- Needed: 2.45 million a year, 49 in each cable drag chain.
- Carries three cables of 4 to 6 mm round a bend. They are pressed in by thumb from the outside and must stay in.
- Datum: the first pivot axis; the second lies 20 mm along. Links snap lengthwise into each other and into end brackets.
- First axis: bracket cheeks 24.2 mm apart, 28 mm overall, with 7 mm holes 0.15 mm low; a ledge 2.5 mm below, 6 to 8.8 mm out, and a shoulder under it at 6 mm.
- Second axis: bracket plates 23.8 mm overall, with 6.7 mm pins, 27.8 mm over tips, and a nose for the same ledge and shoulder.
- Joints turn 0 to 30 degrees.
- The mount is 10 mm outside the axes.
- Loads: 25 N pull, 0.26 N·m against the straight stop.
- -40 to +80 °C, no grease.

Thumb-pressed cables need a wall that gives, the joints firm stops. Unfilled PA6 does both and runs dry. At 2.45 million a year it is one injection moulding, pins included.

- **Cable entry:** the outer crossbar is split into two 0.6 mm tongues by a 2.5 mm slit, narrower than any cable and slanted 14 degrees. The 2.5 mm inner bar is solid, because taut cables pull that way.
- **Passage:** 20 mm wide for 18 mm of cables, drafted both ways from the middle of the bars, so the mould opens along the chain.
- **Plates:** 1.9 mm, stepped, so one end nests in the next link. Their round ends stay within 9.5 mm of the axes and clear the mount.
- **Pins:** 6.7 mm, 2 mm high, bevelled 15 degrees on the side that enters first. The other side takes the pull at about 1.3 MPa.
- **Stops:** a beak with a level underside for 0 degrees, a slanted flat for 30.

The part in FreeCAD (millimetres):

```python
"""Link."""

import FreeCAD as App
import Part
from FreeCAD import Vector
from math import atan, cos, radians, sin, sqrt, tan

PITCH = 20
WIDTH = 28
HEIGHT = 19
INNER_WIDTH = 20
PLATE = 1.9  # each half of a stepped side plate
SEAM = 0.3  # gap round the eye and the beak, and so the overtravel of the snap
STEP = 5  # from the pin to the blunt tips of the step that faces the eye
NOSE = 6  # from the pin to the slanted flat of the inset plate
BEAK = 8.5  # from the pin to the round tip above that flat
LEDGE = 2.5  # from the pin down to the ledge on which the beak lands
CORNER_R = 0.3
SWING = 30  # travel of a joint, for a least radius of 38.6
DRAFT = 0.5
PIN_HEIGHT = 2
PIN_CHAMFER = 0.3
PIN_CORE = 3  # keeps the pin's wall even with the plate
BEVEL = 15  # lead-in on the pin's front half and inside the eye's tip
RAMP = 5.5  # from the pivot to the lead-in of the eye
HOLE_D = 7
PIN_PLAY = 0.3  # on the diameter
BAR_X = 7.5  # middle of both crossbars
BAR_LENGTH = 10
BAR = 2.5  # thickness of the solid crossbar
BAR_CROWN = 0.06  # draft on both faces of a crossbar
CROWN_R = 20
EDGE_R = 0.6  # where the cable rubs
ROOT_R = 0.8  # inside corners that carry load
TONGUE = 0.6  # folds in for cables up to 6 mm; thicker ones are threaded from the end
TONGUE_R = 0.2  # its edges
TONGUE_ROOT_R = 0.4
TONGUE_CORNER_R = 2
FUNNEL_DEPTH = 1.5  # the tongues slope in toward the slit
SLIT = 2.5
SLIT_ANGLE = 14
SLOPE = tan(radians(DRAFT))
TOP = HEIGHT / 2
INNER = INNER_WIDTH / 2
INSET = INNER + PLATE  # outer face of the inset plate
OUTSET = WIDTH / 2 - PLATE  # inner face of the outset plate
POCKET = BEAK + SEAM  # from the pivot to the back of the beak's pocket
HOLE_DROP = PIN_PLAY / 2
REACH = 2 * PITCH  # past the ends of any piece


def make_face(start, *path):
    """A face within a closed path. Each step is the end of a line, or a tuple with the middle and the end of an arc."""
    edges = []
    here = start
    for step in (*path, start):
        if isinstance(step, tuple):
            edges.append(Part.Arc(here, *step).toShape())
            here = step[1]
        else:
            edges.append(Part.LineSegment(here, step).toShape())
            here = step
    return Part.Face(Part.Wire(edges))


def side_outline():
    """A side plate. Its ends are round within its height, so nothing swings out past the back of the chain.
    The underside of the nose's beak stops the joint straight, the slanted flat below it at the least radius."""
    throat, heel = (NOSE / cos(radians(SWING)) - depth * tan(radians(SWING)) for depth in (LEDGE, TOP))
    start = TOP - BEAK
    plate = make_face(
        Vector(PITCH, -WIDTH, -TOP),
        (Vector(PITCH + TOP, -WIDTH, 0), Vector(PITCH, -WIDTH, TOP)),
        Vector(start, -WIDTH, TOP),
        (Vector(start - TOP, -WIDTH, 0), Vector(start - sqrt(TOP**2 - LEDGE**2), -WIDTH, -LEDGE)),
        Vector(-throat, -WIDTH, -LEDGE),
        Vector(-heel, -WIDTH, -TOP),
    ).extrude(Vector(0, 2 * WIDTH, 0))
    corners = []
    for edge in plate.Edges:
        c = edge.CenterOfMass
        if abs(c.y) < 0.01 and c.x < 0 and c.z < 0:
            corners.append(edge)
    return plate.makeFillet(CORNER_R, corners)


def recesses():
    """The room on both sides of a pin end for the neighbour's outset plates."""
    room = Part.makeCylinder(TOP + SEAM, 2 * PLATE, Vector(0, -INSET, 0), Vector(0, -1, 0))
    slot = Part.makeBox(2 * STEP, 2 * PLATE, 2 * HEIGHT, Vector(-STEP, -INSET - 2 * PLATE, -HEIGHT))
    side = room.fuse(slot).removeSplitter()
    return side.fuse(side.mirror(Vector(0, 0, 0), Vector(0, 1, 0)))


def pivot_pins():
    """Both pins: cored, chamfered to find their holes, and bevelled on the side that enters first."""
    end = -INSET - PIN_HEIGHT
    bevel = make_face(
        Vector(0, end, -HOLE_D),
        Vector(-HOLE_D, end + HOLE_D * tan(radians(BEVEL)), -HOLE_D),
        Vector(-HOLE_D, end - HOLE_D, -HOLE_D),
        Vector(0, end - HOLE_D, -HOLE_D),
    ).extrude(Vector(0, 0, 2 * HOLE_D))
    base, outward = Vector(0, -INSET, 0), Vector(0, -1, 0)
    pin = Part.makeCylinder((HOLE_D - PIN_PLAY) / 2, PIN_HEIGHT, base, outward)
    pin = pin.makeChamfer(PIN_CHAMFER, [e for e in pin.Edges if abs(e.CenterOfMass.y - end) < 0.01])
    pin = pin.cut(Part.makeCylinder(PIN_CORE / 2, PIN_HEIGHT, base, outward)).cut(bevel)
    return pin.fuse(pin.mirror(Vector(0, 0, 0), Vector(0, 1, 0)))


def eye_gap(start, slope):
    """The room between two outset plates, from x = start past their pivot. It opens by slope, and flares at their tips to take the pins."""
    knee = OUTSET + (RAMP - start) * slope
    half = [(start, OUTSET), (RAMP, knee), (REACH, knee + (REACH - RAMP) * tan(radians(BEVEL)))]
    points = half + [(x, -y) for x, y in reversed(half)]
    return make_face(*[Vector(PITCH + x, y, -HEIGHT) for x, y in points]).extrude(Vector(0, 0, 2 * HEIGHT))


def crown(slope):
    """The arc that rounds the ridge between two slopes: half its length, and its distance from the ridge's height in the middle and at the ends."""
    angle = atan(slope)
    return CROWN_R * sin(angle), CROWN_R * (1 / cos(angle) - 1), CROWN_R * sin(angle) * tan(angle)


def passage():
    """The room between a link's side plates, drafted from the crossbars toward both ends.
    It widens at the shoulders, which stop the next nose's flats, and in the pockets above the ledges, which stop its beaks."""
    centre, radius = TOP - BEAK, TOP + SEAM
    shoulder, far = PITCH - NOSE, PITCH + REACH - NOSE
    room = make_face(
        Vector(shoulder, -WIDTH, -HEIGHT),
        Vector(far, -WIDTH, -HEIGHT),
        Vector(far, -WIDTH, HEIGHT),
        Vector(shoulder, -WIDTH, HEIGHT),
        Vector(shoulder, -WIDTH, sqrt(radius**2 - (centre + NOSE) ** 2)),
        (
            Vector(PITCH + centre - radius, -WIDTH, 0),
            Vector(PITCH + centre - sqrt(radius**2 - LEDGE**2), -WIDTH, -LEDGE),
        ),
        Vector(shoulder, -WIDTH, -LEDGE),
    ).extrude(Vector(0, 2 * WIDTH, 0))
    room = room.common(eye_gap(-POCKET - SEAM, SLOPE))
    back, front, wide = BAR_X - REACH, BAR_X + REACH, INNER + REACH * SLOPE
    half, middle, end = crown(SLOPE)
    plan = make_face(
        Vector(back, wide, -HEIGHT),
        Vector(BAR_X - half, INNER + end, -HEIGHT),
        (Vector(BAR_X, INNER + middle, -HEIGHT), Vector(BAR_X + half, INNER + end, -HEIGHT)),
        Vector(front, wide, -HEIGHT),
        Vector(front, -wide, -HEIGHT),
        Vector(BAR_X + half, -INNER - end, -HEIGHT),
        (Vector(BAR_X, -INNER - middle, -HEIGHT), Vector(BAR_X - half, -INNER - end, -HEIGHT)),
        Vector(back, -wide, -HEIGHT),
    ).extrude(Vector(0, 0, 2 * HEIGHT))
    return room.fuse(plan)


def bar_section(top, thickness, y=0):
    """A crossbar from the side, crowned on both faces."""
    back, front, bottom = BAR_X - BAR_LENGTH / 2, BAR_X + BAR_LENGTH / 2, top - thickness
    half, middle, end = crown(BAR_CROWN / (BAR_LENGTH / 2))
    return make_face(
        Vector(back, y, top - BAR_CROWN),
        Vector(BAR_X - half, y, top - end),
        (Vector(BAR_X, y, top - middle), Vector(BAR_X + half, y, top - end)),
        Vector(front, y, top - BAR_CROWN),
        Vector(front, y, bottom + BAR_CROWN),
        Vector(BAR_X + half, y, bottom + end),
        (Vector(BAR_X, y, bottom + middle), Vector(BAR_X - half, y, bottom + end)),
        Vector(back, y, bottom + BAR_CROWN),
    )


def is_vertical(edge):
    a, b = edge.Vertexes[0].Point, edge.Vertexes[-1].Point
    return abs(a.x - b.x) < 1e-5 and abs(a.y - b.y) < 1e-5


def tongue():
    """One half of the outer bar. It slopes in from its plate and ends at the slanted slit, rounded all round for the cable."""
    reach = INNER + PLATE / 2
    section = bar_section(TOP - FUNNEL_DEPTH, TONGUE)
    leaf = section.extrude(Vector(0, INNER, FUNNEL_DEPTH).normalize() * reach)
    slit = (
        Part.makeBox(2 * BAR_LENGTH, SLIT, TOP, Vector(-BAR_LENGTH, -SLIT / 2, -TOP / 2))
        .rotated(Vector(0, 0, 0), Vector(0, 0, 1), SLIT_ANGLE)
        .translated(Vector(BAR_X, 0, TOP))
    )
    leaf = leaf.cut(slit)
    corners = [e for e in leaf.Edges if is_vertical(e) and e.CenterOfMass.y < INNER / 2]
    leaf = leaf.makeFillet(TONGUE_CORNER_R, corners)
    back = min(leaf.Faces, key=lambda face: face.CenterOfMass.x)
    return leaf.makeFillet(TONGUE_R, [e for e in back.Edges if not is_vertical(e)])


def roots(link, low, high):
    """The edges in which a crossbar meets the walls, between two heights."""

    def at_wall(edge):
        c = edge.CenterOfMass
        return abs(abs(c.y) - INNER) < 0.1 and abs(c.x - BAR_X) < BAR_LENGTH / 2 + 0.1 and low <= c.z <= high

    return [edge for edge in link.Edges if at_wall(edge)]


# two walls
link = Part.makeBox(
    REACH, WIDTH, HEIGHT + 2 * PLATE, Vector(PITCH / 2 - REACH / 2, -WIDTH / 2, -TOP - PLATE)
).cut(passage())

# the solid crossbar and the tongues, blended into them
bar = bar_section(BAR - TOP, BAR, INNER + PLATE / 2).extrude(Vector(0, -2 * INNER - PLATE, 0))
bar = bar.makeFillet(EDGE_R, [e for e in bar.Edges if abs(e.CenterOfMass.z - (BAR - TOP - BAR_CROWN)) < 0.01])
leaf = tongue()
link = link.fuse(bar).fuse(leaf).fuse(leaf.rotated(Vector(BAR_X, 0, 0), Vector(0, 0, 1), 180))
link = link.makeFillet(TONGUE_ROOT_R, roots(link, TOP - BAR, TOP + 0.1))
link = link.makeFillet(ROOT_R, roots(link, 0.1 - TOP, BAR - TOP + 0.1))

# outline and step of the side plates
link = link.common(side_outline()).cut(recesses())

# pivots
link = link.fuse(pivot_pins())
link = link.cut(Part.makeCylinder(HOLE_D / 2, 2 * WIDTH, Vector(PITCH, -WIDTH, -HOLE_DROP), Vector(0, 1, 0)))

result = link
Part.show(result)
```
